A hood on a moving machine head covers six solenoid valves, a circuit board and, in the middle, a servo motor 60 mm square. The motor stands 3 mm behind the hood's front edge, and the board 42 mm inside the rear one. It is a folded sheet, open at front and rear. One plate should close either end, so 120 a year.

Measured from the middle of the hood's lower edge:
- The hood is 250 mm wide and 143 mm high, with upper corners of 13.5 mm outside radius.
- Four threaded M4 pillars end flush with its edge, 92 mm to each side, 12 and 128 mm up.
- Six air tubes of 4 mm pass right through the hood, 118 mm up, at 40, 52 and 64 mm on each side.
- Six hoses of 8 mm leave at the front, 103 mm up, at 46, 62 and 78 mm on each side.

The coils give off up to 24 W, and the motor adds its own heat. Fingers must stay out. The head accelerates hard, so keep it light.

The plate only covers, so it is flat 1.5 mm DC01, cut by laser and powder coated like a painted panel. Its cut edges are brushed round by 0.3 mm before coating, as the air lines rub on them. It takes the hood's outline, 250 x 143 mm with 13.5 mm upper corners, and lies on the hood's edge. Four 4.5 mm holes meet the pillars, which carry it, so it needs no folds.

Slots serve the tubes better than single holes: the tubes can be laid in a row and needn't line up exactly. Two slots of 32 x 6 mm, from 36 to 68 mm on each side, pass three 4 mm tubes each. Each 8 mm hose has a round 9 mm hole of its own.

A slot of 46 x 4 mm in the middle and four rows of five vents of 22 x 4 mm below, 14 mm apart, let the warm air out.

The openings are this small to keep fingers out. At the rear no hoses fill their holes. A 9 mm slot for three hoses would stand open there, and ISO 13857 reckons with up to 80 mm of reach through a slot of 8 to 10 mm, while the board is only 42 mm behind. Through a round 9 mm hole the reach is 20 mm.

At the front the warm motor is only 3 mm behind the middle slot and the vents, and a slot of more than 4 and up to 6 mm lets a fingertip 10 mm in. At 4 mm high they let it only 2 mm in. The tube slots are 6 mm high, so they end 6 mm beside the motor. The inmost tube fills that end, so a fingertip can only enter from 42 mm outward, 12 mm from the motor's side.

Four rows of vents make up for the small openings. Lines included, the plate has about 2600 mm² of slots and holes for lines and air; with 9 mm slots, 68 mm tube slots and a single row of 5 mm vents it would have 2500 mm².

Everything is symmetrical about the middle, so the plate fits the rear as well when turned round. There the hose holes serve as vents.

The part in build123d (millimetres):

```python
"""Hood face. The hood's lower edge is at z = 50, its middle at x = 0, and the plate lies on its end at y = 0. Cut edges are drawn sharp."""

from functools import cache
from build123d import *

UP = (0, 0, 1)
RIGHT = (1, 0, 0)
BACK = (0, 1, 0)
SIDES = (-1, 1)
CUT = Mode.SUBTRACT
CLEAR = {3: 3.4, 4: 4.5, 5: 5.5, 6: 6.6, 8: 9, 12: 13.5}
SUNK = {3: 6.5, 4: 8, 5: 10, 6: 11}
THIN = 1.5
Z_BASE = (-142, 50, 190)  # only the second value is used here: the height of the hood's lower edge
HOOD_HALF = 125
HOOD_Z = Z_BASE[1]
HOOD_TOP = 193
HOOD_R = 12
PILLARS = [(s * 92, z) for s in SIDES for z in (62, 178)]
TUBE_Z = 168
HOSE_Z = 153
MANIFOLD_X = 62


def facing(points, way, places=(Pos(),)):
    """A location at each point of each place, with its z along way."""
    return [place * Plane(p, z_dir=way).location for place in places for p in points]


def holes(points, way, d, depth):
    """Round holes in the face that looks along way."""
    with Locations(*facing(points, way)):
        Cylinder(d / 2, depth, align=(Align.CENTER, Align.CENTER, Align.MAX), mode=CUT)


def bolt_holes(points, way, m, depth, sunk=0):
    holes(points, way, CLEAR[m], depth)
    if sunk:
        holes(points, way, SUNK[m], sunk)


def outline(corners):
    """A sketch through corners (u, v) or (u, v, radius)."""
    with BuildSketch() as sketch:
        Polygon(*[c[:2] for c in corners], align=None)
        for u, v, radius in [c for c in corners if len(c) > 2]:
            fillet(sketch.vertices().sort_by_distance((u, v, 0))[0], radius)
    return sketch.sketch


def mirrored(corners):
    """The right half of an outline, from the bottom up, and its image on the left."""
    return corners + [(-c[0], *c[1:]) for c in reversed(corners)]


def windows(middles, width, height, radius=0):
    """A sketch of rectangles, or of slots if the radius is half their smaller side."""
    with BuildSketch() as sketch:
        with Locations(*[m[:2] for m in middles]):
            if 2 * radius >= max(width, height):
                Circle(radius)
            elif 2 * radius >= min(width, height):
                SlotOverall(max(width, height), min(width, height), rotation=90 * (height > width))
            elif radius:
                RectangleRounded(width, height, radius)
            else:
                Rectangle(width, height)
    return sketch.sketch


def prism(along, sketch, start, end, mode=Mode.ADD):
    """Extrudes a sketch in (y, z) along "x", in (x, z) along "y", or in (x, y) along "z"."""
    plane, way = {"x": (Plane.YZ.offset(start), RIGHT), "y": (Plane.XZ.offset(-start), BACK), "z": (Plane.XY.offset(start), UP)}[along]
    extrude(plane.location * sketch, end - start, dir=way, mode=mode)


@cache
def make_hood_face():
    with BuildPart() as face:
        prism("y", outline(mirrored([(HOOD_HALF, HOOD_Z, 2), (HOOD_HALF, HOOD_TOP, HOOD_R + THIN)])), -THIN, 0)
        prism("y", windows([(s * 52, TUBE_Z) for s in SIDES], 32, 6, 3), -THIN, 0, CUT)  # these end beside the motor
        holes([(s * MANIFOLD_X + x, 0, HOSE_Z) for s in SIDES for x in (-16, 0, 16)], BACK, 9, THIN)  # one for each hose
        # The vents are 4 high, which keeps a fingertip off the motor
        prism("y", windows([(0, HOSE_Z)], 46, 4, 2), -THIN, 0, CUT)
        prism("y", windows([(i * 28, HOSE_Z - 14 * row) for i in range(-2, 3) for row in range(1, 5)], 22, 4, 2), -THIN, 0, CUT)
        bolt_holes([(x, 0, z) for x, z in PILLARS], BACK, 4, THIN)
    return face.part


result = make_hood_face()
```
